This is the strut between a drone's leg pivot and its skid, whose axis lies 264 mm from the pivot. At the top it sits in a 25.1 mm socket with its floor 10.4 mm behind the pivot axis, and a 6 mm post crosses it at the pivot; at the bottom another 25.1 mm socket has its floor 253 mm from the pivot, with an M3 bolt across at 238 mm, parallel to the post. A clamp ring grips it from 17 to 27 mm below the pivot. A hard landing bends the leg with 27 N m, reckoned at the pivot. We need 600 a year, and they see wet grass.

Both sockets ask for a plain 25 mm tube, so I saw it from drawn 6061 and drill the cross holes in a jig. Anodising deals with the wet grass.

The worst section is at the clamp ring's lower face, 27 mm from the pivot. The moment there is 27 × 237 / 264 = 24 N m. With a 1 mm wall the section modulus is 435 mm³, which gives 56 MPa, about a fifth of the alloy's yield. The tube weighs some 53 g.

It is 262.6 mm long and stops 0.4 mm short of each socket's floor. A sawn end varies a little, and this play lets the holes line up with post and bolt instead of the end hitting the floor first. The holes are 6.1 mm for the post and 3.2 mm for the bolt.

The part in CadQuery (millimetres):

```python
"""Leg tube."""

import cadquery as cq

LEG_L = 264
M3_HOLE = 3.2
TUBE_D, TUBE_WALL = 25, 1
TUBE_BACK = 10  # a tube begins this far behind its post
END_PLAY = 0.4  # a sawn end stands clear of its socket's floor, so that the cross holes line up
POST_HOLE = 6.1
TEE_FLOOR = 11
TEE_BOLT = 26

tube = (
    cq.Workplane("YZ")
    .workplane(offset=-TUBE_BACK)
    .circle(TUBE_D / 2)
    .circle(TUBE_D / 2 - TUBE_WALL)
    .extrude(TUBE_BACK + LEG_L - TEE_FLOOR - END_PLAY)
)
post_hole = cq.Workplane("XY").circle(POST_HOLE / 2).extrude(TUBE_D, both=True)
bolt_hole = (
    cq.Workplane("XY")
    .center(LEG_L - TEE_BOLT, 0)
    .circle(M3_HOLE / 2)
    .extrude(TUBE_D, both=True)
)

result = tube.cut(post_hole).cut(bolt_hole)
```
